This block carries the left anti-tip wheel of a greenhouse robot; sizes run outward from the mast's side, forward from the wall behind it and up from the floor. The wall is 8 mm thick, with holes for M8 screws 17.5 mm out, 115 and 210 mm up; a 15 mm thick arm, centred 23.5 mm out, swings on a 12 × 40 mm pin 40 mm forward and 80 mm up, and its top edge lies 12 mm above the pin; at rest its heel, 24 to 37 mm behind the pin, bears up against the block 20 mm above the pin, and so holds the spring at its fitted length. The 150 mm wheel (axle 160 mm forward, 75 mm up, middle 53 mm out, inner face 36 mm out) must stop after rising 15 mm and then bears 500 N; a spring of 16 mm diameter, 56 mm long as fitted, stands on the arm 130 mm forward and 83 mm up, and a 16 × 20 mm ultrasonic head looks ahead from 17.5 mm out and 188 mm up, and its cable enters the wall straight behind it, through a 9 mm hole whose grommet has a 12 mm rim. It works in damp air, and 40 are made a year.

The wheel runs 29.5 mm outside the arm, so 500 N also twists the pivot by 14.8 N m. A pin held at one end would take that badly. I hold it in a fork instead: two cheeks, 29 mm apart at their middles, share the twist as 510 N each, and the pin is pressed through both.

One block milled from 6061 and anodised holds everything in line. The body is 33 mm thick and ends 2 mm short of the wheel's inner face; only the fork is wider, behind the wheel. The underside lies 20 mm above the pin and steps up 64 mm ahead of it. The arm meets that edge after 7°, when the wheel has risen 14.6 mm, and presses there with 500 × 120 / 64 = 940 N.

A 17 mm bore guides the spring. The ultrasonic head sits flush in front, with a cable bore through to the wall. Pockets from the mast's side lighten the block and leave a closed 4 mm skin outside.

The model, in CadQuery:

```python
"""Left castor block.

Origin: on the pin's axis, in the block's inner face, 1 mm out from the mast's side. Outward is -x, forward -y, up +z.
The constants count from the robot's middle (the mast's side is at 127), backward from the mast's front, and up from the floor.
"""

import math
import cadquery as cq

MAST_DEPTH = 140
FRONT_WALL_T = 8  # carries the mast
CASTOR_X, CASTOR_Y, CASTOR_Z, CASTOR_STOP_Y = (128, 161), -2, (100, 225), 36
ARM_X = 143
ARM_T = 15
PIVOT = (100, 80)
SPRING_Y = 10
SPRING_Z = 83
SPRING_L = 56
PIVOT_PIN = (12, 40)
FORK_X = 170
FORK_HALF = 18
FORK_PAD = 22
FORK_PLAY = 0.5
SPRING_D = 16
TRANSDUCER_D, TRANSDUCER_L, TRANSDUCER_Z = 16, 20, 188  # two ultrasonic heads, flush in the castor blocks, guard the way ahead
SPRING_X = ARM_X + ARM_T / 2
PITCH = {4: 0.7, 8: 1.25}
CASTOR_SCREW = (8, 20)
TRANSDUCER_SCREW_D = 4


def oblong(ys, zs, depth, r):
    """A block with rounded corners, from the inner face outward."""
    return (
        cq.Workplane("YZ")
        .center(sum(ys) / 2, sum(zs) / 2)
        .rect(ys[1] - ys[0], zs[1] - zs[0])
        .extrude(-depth)
        .edges("|X")
        .fillet(r)
    )


def thread_depth(size, length, grip):
    return math.ceil(2 * (length - grip + 1.5 * PITCH[size])) / 2


def core(size):
    return round(size - PITCH[size] + 0.001, 1)


thick, fork, arm = (x - CASTOR_X[0] for x in (CASTOR_X[1], FORK_X, SPRING_X))
front, stop, back = (y - PIVOT[0] for y in (CASTOR_Y, CASTOR_STOP_Y, MAST_DEPTH))
low, high = (z - PIVOT[1] for z in CASTOR_Z)
head_z, root = TRANSDUCER_Z - PIVOT[1], FORK_HALF + 8

# Body
piece = (
    cq.Workplane("YZ")
    .polyline([(front, low + 8), (stop - 14, low + 8), (stop, low), (back, low), (back, high), (front, high)])
    .close()
    .extrude(-thick)
    .edges(cq.selectors.NearestToPointSelector((-thick / 2, stop - 14, low + 8)))
    .fillet(6.5)
    .edges(cq.selectors.NearestToPointSelector((-thick / 2, front, high)))
    .fillet(4)
)

# Fork, with rounded roots under the body
piece = piece.union(oblong((-FORK_HALF, FORK_HALF), (-16, low + FORK_PAD), fork, 14))
roots = (
    cq.Workplane("YZ")
    .polyline([
        (FORK_HALF, 0), (FORK_HALF, low), (root, low), (root, low + 1),
        (-root, low + 1), (-root, low), (-FORK_HALF, low), (-FORK_HALF, 0),
    ])
    .close()
    .extrude(-thick)
    .edges(cq.selectors.BoxSelector((-thick, -FORK_HALF - 1, low - 0.5), (0, FORK_HALF + 1, low + 0.5)))
    .fillet(7)
)
piece = piece.union(roots)

# Slot for the arm
piece = piece.cut(
    cq.Workplane("XY", origin=(-arm, 0, -FORK_HALF))
    .box(ARM_T + 2 * FORK_PLAY, 2 * root, low + FORK_HALF, centered=(True, True, False))
)

# Pockets in the inner face
piece = piece.cut(oblong((front + 27, back - 19), (low + 9, high - 5), thick - 4, 8.5))
piece = piece.cut(oblong((0, back - 6), (low + 26, high - 47), thick - 4, 8.5))

# Pivot pin and spring
piece = piece.cut(cq.Workplane("YZ").circle((PIVOT_PIN[0] - 0.02) / 2).extrude(-fork))
piece = piece.cut(
    cq.Workplane("XY", origin=(-arm, SPRING_Y - PIVOT[0], low))
    .circle((SPRING_D + 1) / 2)
    .extrude(SPRING_Z + SPRING_L - PIVOT[1] - low)
)

# Transducer, its cable's way and its grub screw
head = cq.Workplane("XZ", origin=(-thick / 2, front, head_z))
piece = piece.cut(head.circle(TRANSDUCER_D / 2).extrude(-TRANSDUCER_L))
piece = piece.cut(head.circle(13 / 2).extrude(front - back))
grub_x = thick / 2 + (TRANSDUCER_D - 0.1) / 2 + 8
piece = piece.cut(
    cq.Workplane("YZ", origin=(-grub_x - 1, front + TRANSDUCER_L / 2, head_z))
    .circle(TRANSDUCER_SCREW_D / 2)
    .extrude(thick / 2)
)

# Tapped holes, blind with their core holes
size, length = CASTOR_SCREW
depth = thread_depth(size, length, FRONT_WALL_T)
screws = cq.Workplane("XZ", origin=(-thick / 2, back, 0)).pushPoints([(0, low + 15), (0, high - 15)])
piece = piece.cut(screws.circle(size / 2).extrude(depth))
piece = piece.cut(screws.circle(core(size) / 2).extrude(depth + math.ceil(3.2 * PITCH[size]) / 2))

result = piece
```
